We need the fixed shaft for a light roller that presses a sealing strip into place on a clean-room axis. Its ends also hold the sides of the carriage's sheet cover.

Take the middle of the roller as zero. Two arms, bored 7 mm H7 in line, have their inner faces at ±63 mm and their outer faces at ±75.8 mm. The cover's walls lie directly against those outer faces; they are 1.2 mm thick, with a 4.5 mm hole on the shaft's axis. Two ball bearings with 7 mm bores sit in the roller's ends, centred at ±52.5 mm. Between each bearing and its arm a loose sleeve, 8.8 mm long and bored 7.1 mm, keeps the roller in the middle.

The shaft goes in last, pushed by hand from one side through both arms, both sleeves and both bearings. The strip loads the roller with about 10 N, an estimate. Only the roller turns. The carriage is wiped with alcohol and nothing may rust. Yearly need: 1,200.

Load doesn't size this shaft. Each bearing passes on 5 N, 10.5 mm from an arm, which bends a 7 mm rod to 5 × 10.5 / 33 = 1.6 MPa. The bearings' bore sets the diameter.

It has to slide by hand through two arms, two sleeves and two bearings, so it is one plain diameter, ground centreless to 6.98 mm. A step or a press fit would stop it halfway. The ends have 0.3 mm chamfers to find the next bore.

The length is 151.6 mm, flush with the arms' outer faces, so the cover's walls lie flat on them. An M4 thread, 9 mm deep, in each end takes the cover's screw; the same screws keep the shaft from wandering sideways, and it needs no circlip or grub screw. About 1.5 mm of wall remains round the thread.

Stainless 303 resists the alcohol and room air without plating, which would upset the fit, and it taps easily. The drawn bar is faced, tapped, ground and passivated.

The model, in FreeCAD:

```python
"""Roller shaft."""

import FreeCAD as App
import Part
from FreeCAD import Vector

PITCH = {3: 0.5, 4: 0.7, 5: 0.8, 6: 1, 8: 1.25}
CORE = {3: 2.5, 4: 3.3, 5: 4.2, 6: 5, 8: 6.8}
ROD_M = 4
ROD_CHAMFER = 0.3
CARRIAGE_W = 154
HOOD_T = 1.2  # the cover's walls
SHAFT_D, SHAFT_PLAY, SHAFT_THREAD = 7, 0.02, 9
SHAFT_L = CARRIAGE_W - 2 * HOOD_T
SIDES = (-1, 1)


def bored(shape, mouths, way, d, depth):
    for at in mouths:
        shape = shape.cut(Part.makeCylinder(d / 2, depth, at, way))
    return shape


def drilled(shape, mouths, way, d, depth):
    """Blind holes that end in the drill's point."""
    shape = bored(shape, mouths, way, d, depth)
    for at in mouths:
        shape = shape.cut(Part.makeCone(d / 2, 0, 0.3 * d, at + way * depth, way))
    return shape


def tapped(shape, mouths, way, m, depth):
    """Blind threads, drilled three pitches deeper."""
    shape = drilled(shape, mouths, way, CORE[m], depth + 3 * PITCH[m])
    return bored(shape, mouths, way, m, depth)


d = SHAFT_D - SHAFT_PLAY
length = SHAFT_L
depth = SHAFT_THREAD

rod = Part.makeCylinder(d / 2, length, Vector(0, 0, -length / 2))
rod = rod.makeChamfer(ROD_CHAMFER, [e for e in rod.Edges if isinstance(e.Curve, Part.Circle)])
for e in SIDES:
    rod = tapped(rod, [Vector(0, 0, e * length / 2)], Vector(0, 0, -e), ROD_M, depth)

result = rod
Part.show(result)
```
